- Closes a plug-in surge cartridge and is what the fitter grips to pull it out, at up to 70 N.
- Cartridges stand at 18 mm pitch in a bay 45.6 mm long and pass through a 46 mm panel window. The housing's shoulder is 26.5 mm above the bay floor.
- Bay ribs, 1.1 mm wide, stand 0.85 mm in from each end, 7.2 mm either side of the middle.
- Inside goes a frame, 41.6 × 15.8 mm at its floor and 51.7 mm high, with a 1 mm wall down its middle, which stands 0.8 mm past the floor at the line end. Its barbs, 5.6 mm wide, catch at heights 2.2 at the earth end and 7.7 at the line end.
- Two status flags lie under the top, 3.2 mm either side of the middle and 10 to 16 mm towards the earth end.
- Needed: 200,000 a year. Flame-retardant, −40 to 85 °C.

Width is scarcest, so the cover is 17.8 mm wide, which leaves 0.2 mm between neighbours. Its flanks are 0.8 mm at the rim and thicken upwards, because the deep core needs 0.5° of draft. Unfilled PA6 V0 fills such walls and stays tough enough to snap over the barbs.

- At 45 mm long it passes the panel window with 0.5 mm at each end.
- End walls of 1.5 mm allow guide grooves 1.4 wide and 0.85 deep. Only 0.65 mm remains behind them at the rim. Flared mouths find the bay's ribs.
- Ribbed grips, 12.4 × 23.6 mm, start above the housing's shoulder, where fingers can reach.
- Snap windows are 6 mm wide, 0.4 more than the barbs.
- A groove inside the line end holds the edge of the frame's wall and lengthens the path between the two poles.
- Two windows, 3 × 2.8 mm, show the flags.

The model, in CadQuery:

```python
"""Cover."""

import cadquery as cq

DRAFT, PLAY = 0.5, 0.2
SIDES = (-1, 1)
NOSE = 22.5
COVER_HALF, COVER_H, CROWN, COVER_SIDE, COVER_END = 8.9, 53, 0.7, 0.8, 1.5
GUIDE_X, GUIDE_W, GUIDE_DEPTH = 7.2, 1.4, 0.85
GRIP_W, GRIP_Z, GRIP_PITCH, GRIP_GROOVE = 12.4, (28, 51.6), 0.7, 0.3
WINDOW_X, WINDOW_Y = 3.2, (-15, -12.2)
CEILING = 51.8
FRAME_FLOOR = 2
DIVIDER = 1
SHROUD_H = 5
HOOD = SHROUD_H + 0.5
FLOOR_TOPS, BARB_W = (FRAME_FLOOR, HOOD + FRAME_FLOOR), 5.6  # at the earth end and the line end
DIVIDER_GROOVE = NOSE - 0.75


def about(middle, size):
    return middle - size / 2, middle + size / 2


def rib(xs, ys, z0, z1, draft=0):
    """An upright block that narrows from z0 to z1."""
    return (
        cq.Workplane("XY", origin=(sum(xs) / 2, sum(ys) / 2, z0))
        .rect(abs(xs[1] - xs[0]), abs(ys[1] - ys[0]))
        .extrude(z1 - z0, taper=draft)
    )


def pyramid(points):
    """A solid with four corners."""
    faces = []
    for i in range(4):
        triangle = [cq.Vector(*p) for p in points[:i] + points[i + 1:]]
        faces.append(cq.Face.makeFromWires(cq.Wire.makePolygon(triangle, close=True)))
    return cq.Solid.makeSolid(cq.Shell.makeShell(faces))


def cover_room():
    room = (
        rib(about(0, 2 * (COVER_HALF - COVER_SIDE)), about(0, 2 * (NOSE - COVER_END)), 0, CEILING, DRAFT)
        .edges("not <Z")
        .fillet(0.3)
    )
    # takes the edge of the dividing wall
    return room.union(rib(about(0, DIVIDER + 1.2), (0, DIVIDER_GROOVE), 0, CEILING, DRAFT))


cover = (
    cq.Workplane("YZ")
    .moveTo(-NOSE, COVER_H)
    .lineTo(-NOSE, 0)
    .lineTo(NOSE, 0)
    .lineTo(NOSE, COVER_H)
    .threePointArc((0, COVER_H + CROWN), (-NOSE, COVER_H))
    .close()
    .extrude(COVER_HALF, both=True)
    .faces(">Z")
    .edges()
    .fillet(0.3)
)

grip_plane = cq.Workplane("XZ", origin=(0, -NOSE, sum(GRIP_Z) / 2))
grip = (
    grip_plane.transformed(rotate=(0, 0, 45))
    .rarray(1, GRIP_PITCH, 1, 35)
    .rect(COVER_H, GRIP_GROOVE)
    .extrude(0.2, both=True)
    .intersect(grip_plane.rect(GRIP_W, GRIP_Z[1] - GRIP_Z[0]).extrude(1, both=True))
)

for end, sill in zip(SIDES, FLOOR_TOPS):
    # Ribbed grip between two guide grooves and two bevelled corners, which run out above the shoulder
    cover = cover.cut(grip.rotate((0, 0, 0), (0, 0, 1), 90 * (end + 1)))
    for side in SIDES:
        cover = cover.cut(
            rib(about(side * GUIDE_X, GUIDE_W), (end * NOSE, end * (NOSE - GUIDE_DEPTH)), 0, COVER_H - 0.8)
        )
        corner = [(side * x, end * y) for x, y in ((COVER_HALF, NOSE), (COVER_HALF, NOSE - 0.9), (COVER_HALF - 0.6, NOSE))]
        bevel = cq.Workplane("XY", origin=(0, 0, GRIP_Z[0])).polyline(corner).close().extrude(COVER_H)
        run_out = pyramid([(x, y, GRIP_Z[0]) for x, y in corner] + [(*corner[0], GRIP_Z[0] - 1)])
        cover = cover.cut(bevel).cut(run_out)
    # Flared groove mouths, lead-in and snap window
    for x in about(0, 2 * GUIDE_X):
        flare = [(x - GUIDE_W, 0), (x + GUIDE_W, 0), (x, 4)]
        cover = cover.cut(
            cq.Workplane("XZ", origin=(0, end * NOSE, 0)).polyline(flare).close().extrude(end * GUIDE_DEPTH)
        )
    lead_in = [(end * NOSE, 0), (end * NOSE, 1.2), (end * (NOSE - 0.6), 0)]
    cover = cover.cut(cq.Workplane("YZ").polyline(lead_in).close().extrude(COVER_HALF, both=True))
    cover = cover.cut(rib(about(0, BARB_W + 2 * PLAY), (end * NOSE, end * (NOSE - 2)), sill, sill + 2.5))

# Status windows in their recess
cover = cover.cut(rib(about(0, 13.6), (WINDOW_Y[0], WINDOW_Y[1] + 0.3), CEILING + 0.7, COVER_H + CROWN))
for side in SIDES:
    cover = cover.cut(rib(about(side * WINDOW_X, 3), WINDOW_Y, CEILING, COVER_H))

result = cover.cut(cover_room())
```
